In a servo's gear train this compound gear makes the step before the output. It turns on a fixed 1.2 mm steel pin and rests on the end of the gear below, a pinion 3.7 mm across; that end is the datum. A socket boss closes the space 4.6 mm above.

It is driven by a 10-tooth pinion of module 0.3, 3.8 across, at 6.75 mm centres, with teeth up to 1.5 above the datum. It drives a 26-tooth wheel of module 0.4, 10.9 across, at 7.2 mm, which lies between 1.8 and 4.3. Both meshes have a 20° pressure angle, with pinions shifted by +0.35 and wheels by -0.35. The hollow round it is 11.6 across. At stall it carries 76 N mm, and it turns at 240 rpm at most, greased. 200,000 a year.

Both meshes are heavily loaded. The wheel takes 76 / 5.25 = 14 N on teeth of module 0.3, the pinion 76 / 2 = 38 N, friction included, on module 0.4. I estimate 100 MPa at the roots, which rules out acetal with its yield of about 65. Die-cast zinc holds at under half of its yield and needs no cutting.

The centres fix the wheel at 35 teeth, 11 mm across, and the pinion at 10. The wheel is 1.3 mm thick and so stays 0.5 below the driven wheel. The pinion runs up to 4.3 and covers that wheel's full 2.5 mm of face, with 0.3 of end play above. The bore has 0.04 mm of running clearance.

One half of the die forms both sets of teeth and the bore, so that they run true to each other. The pinion's free end is bevelled to slide into mesh.

The part in build123d (millimetres):

```python
"""Third gear. Zinc, because it carries both of the heavily loaded meshes; it rides on the first gear's pinion"""

import math
from build123d import *

DRAFT = 0.5
PIN_FIT = 0.04
PASSING = 0.5
LEAD_IN = 0.3
MESH_3, MESH_4 = (0.3, 10, 35, 0.9, 0.04), (0.4, 10, 26, 0.6, 0.03)  # contact ratios about 1.4; both stay over 1 with the centres 0.15 too wide
PRESSURE_ANGLE = 20
PINION_SHIFT, ROOT_CLEARANCE, PINION_FILLET, WHEEL_FILLET = 0.35, 0.25, 0.45, 0.65  # in modules
UNDERCUT = 0.04  # in modules; at the foot of a pinion, it clears the tips of the wheel
TOOTH_BEVEL = 0.2  # on the ends that slide into mesh
PIN_D = 1.2
GEAR_BORE_D = PIN_D + PIN_FIT
WHEEL_3_H = 1.3
WHEEL_4_H = 2.5
DISH_WEB = 0.6
HOOD_TOP = 21.8
GEAR_3_Z = HOOD_TOP + DISH_WEB + PASSING
OUTPUT_Z = GEAR_3_Z + WHEEL_3_H + PASSING
WHEEL_4_TOP = OUTPUT_Z + WHEEL_4_H
ABOVE = (Align.CENTER, Align.CENTER, Align.MIN)


def lean(height, draft=DRAFT):
    """How far a drafted wall moves over that height."""
    return height * math.tan(math.radians(draft))


def polar(radius, degrees):
    return radius * math.cos(math.radians(degrees)), radius * math.sin(math.radians(degrees))


def cut_lead_in(x, z, diameter, way, size=LEAD_IN, slope=45):
    """Countersinks the mouth of a bore, which runs up (way = 1) or down (-1) from z."""
    mouth = diameter / 2 + size
    with BuildPart(Plane((x, 0, z), z_dir=(0, 0, way))) as sink:
        Cone(mouth, 0, lean(mouth, slope), align=ABOVE)
    add(sink.part, mode=Mode.SUBTRACT)


def bevel_teeth(teeth, z, way):
    """Chamfers the ends of the teeth that run up (way = 1) or down (-1) from z."""
    tip = max(math.hypot(point.X, point.Y) for point in teeth.vertices())
    with BuildSketch(Plane.XZ) as corner:
        Polygon((tip - TOOTH_BEVEL, z), (tip + TOOTH_BEVEL, z), (tip + TOOTH_BEVEL, z + 2 * way * TOOTH_BEVEL), align=None)
    revolve(corner.sketch, Axis.Z, mode=Mode.SUBTRACT)


def involute_gear(module, teeth, shift, addendum, mate_addendum, root_fillet, backlash=0, undercut=0, first_tooth=0):
    """Involute spur teeth with full round roots; the first tooth points at that angle."""
    pressure = math.radians(PRESSURE_ANGLE)
    pitch = module * teeth / 2
    base = pitch * math.cos(pressure)
    tip, root = pitch + module * addendum, pitch - module * (mate_addendum + ROOT_CLEARANCE)
    foot = root + module * root_fillet
    start = max(base, foot)
    thickness = math.pi / 2 + 2 * shift * math.tan(pressure) - backlash / module

    def half_angle(radius):
        roll = math.acos(base / radius)
        return math.degrees(thickness / teeth + math.tan(pressure) - pressure - math.tan(roll) + roll)

    radii = [start + share * (tip - start) for share in (0, 0.1, 0.33, 0.65, 1)]
    step, root_half = 360 / teeth, half_angle(start) - math.degrees(undercut * module / foot)
    edges = []
    for k in range(teeth):
        middle = first_tooth + k * step
        rising = [polar(radius, middle - half_angle(radius)) for radius in radii]
        falling = [polar(radius, middle + half_angle(radius)) for radius in reversed(radii)]
        gap = [polar(foot, middle + root_half), polar(root, middle + step / 2), polar(foot, middle + step - root_half)]
        crest = [rising[-1], polar(tip, middle), falling[0]]
        edges += [Edge.make_three_point_arc(*points) for points in (rising[:3], rising[2:], crest, falling[:3], falling[2:], gap)]
        if start > foot:
            edges += [Edge.make_line(polar(foot, middle - root_half), rising[0]), Edge.make_line(falling[-1], gap[0])]
    return Face(Wire(edges))


def pinion(mesh):
    """A tooth points along +x. It keeps its full thickness, so that its tips stay blunt."""
    module, teeth, _, wheel_addendum, _ = mesh
    return involute_gear(module, teeth, PINION_SHIFT, 1 + PINION_SHIFT, wheel_addendum, PINION_FILLET, undercut=UNDERCUT)


def wheel(mesh):
    """A gap points along +x. The backlash comes off its teeth."""
    module, _, teeth, addendum, backlash = mesh
    return involute_gear(module, teeth, -PINION_SHIFT, addendum, 1 + PINION_SHIFT, WHEEL_FILLET, backlash, first_tooth=180 / teeth)


height, teeth = WHEEL_4_TOP - GEAR_3_Z, pinion(MESH_4)
with BuildPart() as gear:
    with BuildSketch():
        add(teeth)
    extrude(amount=height)
    bevel_teeth(teeth, height, -1)
    with BuildSketch():
        add(wheel(MESH_3))
    extrude(amount=WHEEL_3_H)
    Cylinder(GEAR_BORE_D / 2, height, align=ABOVE, mode=Mode.SUBTRACT)
    cut_lead_in(0, 0, GEAR_BORE_D, 1)

result = gear.part
```
